Two glue tanks have shut-off valves underneath, and their joints drip when a hose is changed. Something has to catch that on the cabinet's floor.

- Measured from the tray's middle, the joints that can drip lie within 40 mm to either side, and from 200 mm in front to 180 mm behind.
- It should hold at least 1.5 litres.
- Two flat end walls, made separately, will be welded in to close it, with their inner faces 491 mm apart.
- Free floor: 130 mm to the left, where a pump stands, 180 mm to the right, and 300 mm to front and rear. Pumps block the way to the front; the rear panel comes off. The valves and their levers hang 75 mm above the floor.
- It stands loose and is lifted out, scraped and washed with solvent.
- Quantity: 120 a year.

Cured glue has to be scraped off, so I choose bare stainless 304, with no coat to damage. The sheet is 1.2 mm thick, which a tray that lies on the floor doesn't need to exceed.

With the ends made separately, this piece is a plain channel: one laser-cut blank and two bends, with no corners to notch. It is 220 mm wide, 500 mm long and 20 mm high. Inside the end walls, the length reaches 45 mm past the foremost joint and 65 mm past the rearmost, and the width gives nearly 70 mm on each side for splashes. It clears the pump by 20 mm.

Between the end walls it holds 217.6 x 491 x 18.8 mm, or 2.0 litres to the brim, against the 1.5 asked. The 20 mm sides leave 55 mm under the valves, so with the rear panel off the tray slides out under them. It needs no feet or screws.

The part in FreeCAD (millimetres):

```python
"""Drip tray. A channel; its ends are welded in tight."""

import FreeCAD as App
import Part
from FreeCAD import Vector

PANEL = 1.2
TRAY = (220, 500, 20)


def trough(x, bottom, height, radius):
    """A block as long as the tray, from -x to x, with its two long bottom edges rounded."""
    block = Part.makeBox(2 * x, TRAY[1], height, Vector(-x, -TRAY[1] / 2, bottom))
    edges = [e for e in block.Edges
             if abs(e.CenterOfMass.z - bottom) < 1e-6 and abs(e.CenterOfMass.y) < 1e-6]
    return block.makeFillet(radius, edges)


x, rim = TRAY[0] / 2, TRAY[2]
outside = trough(x, 0, rim, 2 * PANEL)
inside = trough(x - PANEL, PANEL, rim, PANEL)

result = outside.cut(inside)
Part.show(result)
```
